- Between a robot joint's housing and the next link lies a 9.5 mm gap, through which a spanner reaches the coupling bolts. This part fills the gap once they are tight, and backs the rubber band that seals it.
- Datum: the link's end face, Ø98, z = 0. The housing's end face at z 9.5 turns against the link.
- Inside: the coupling's disc, Ø92.9, stands 1 mm above z = 0; bolt heads reach out to radius 44.5.
- Outside: a rubber band with a 95.3 mm bore is stretched over the part and should end near Ø98.
- It goes on and comes off with the joint assembled, by hand.
- 2,000 a year.

It must pass round an assembled joint, so it is a ring with one slit, sprung open. Acetal moulds well and is springy. With a 1.5 mm wall at a mean radius of 47.3 mm, even bending it out straight strains it only 0.75 / 47.3 = 1.6 %.

The bore is 93.2 mm at the foot, so the disc's projecting rim centres it with 0.14 mm of play a side. The outside is about Ø96, which stretches the band slightly and leaves it 1 mm of depth up to Ø98.

The ring is 9.2 mm high. It rests on the link and stays 0.3 mm clear of the turning housing.

Bore and outside taper slightly, so the ring leaves its mould. The slit is 1.2 mm wide at the foot and opens at 4° a side, so that the blade which forms it shuts on the core at an angle and doesn't scrape. The band covers the slit.

CAD program (CadQuery, mm):

```python
"""Shoulder gap ring. A split ring that bridges the spanner gap and backs the band."""

import math
import cadquery as cq

SLIT_W, SLIT_LEAN = 1.2, 4  # the slit of a gap ring

# Round sizes are diameters; places are along the module's axes.
barrel = 100
gap = 9.5  # the black seam beyond the housing's output end
pilot = 93
neck = barrel - 2


def ring_slit():
    """The wedge that splits a gap ring. It leans on every side, so that the mould's blade shuts on the core at an angle."""
    length = neck - pilot
    spread = 2 * gap * math.tan(math.radians(SLIT_LEAN))
    return (
        cq.Workplane("XY", origin=(-(pilot + length) / 2, 0, 0))
        .rect(length, SLIT_W)
        .workplane(offset=gap)
        .rect(length + spread, SLIT_W + spread)
        .loft(ruled=True)
    )


top, seat = gap - 0.3, neck - 2
ring = (
    cq.Workplane("XZ")
    .polyline([
        ((seat + 0.2) / 2, 0),
        ((seat + 0.02) / 2, top),
        (pilot / 2, top),
        ((pilot + 0.2) / 2, 0),
    ])
    .close()
    .revolve(360, (0, 0, 0), (0, 1, 0))
    .cut(ring_slit())
)

result = ring
```
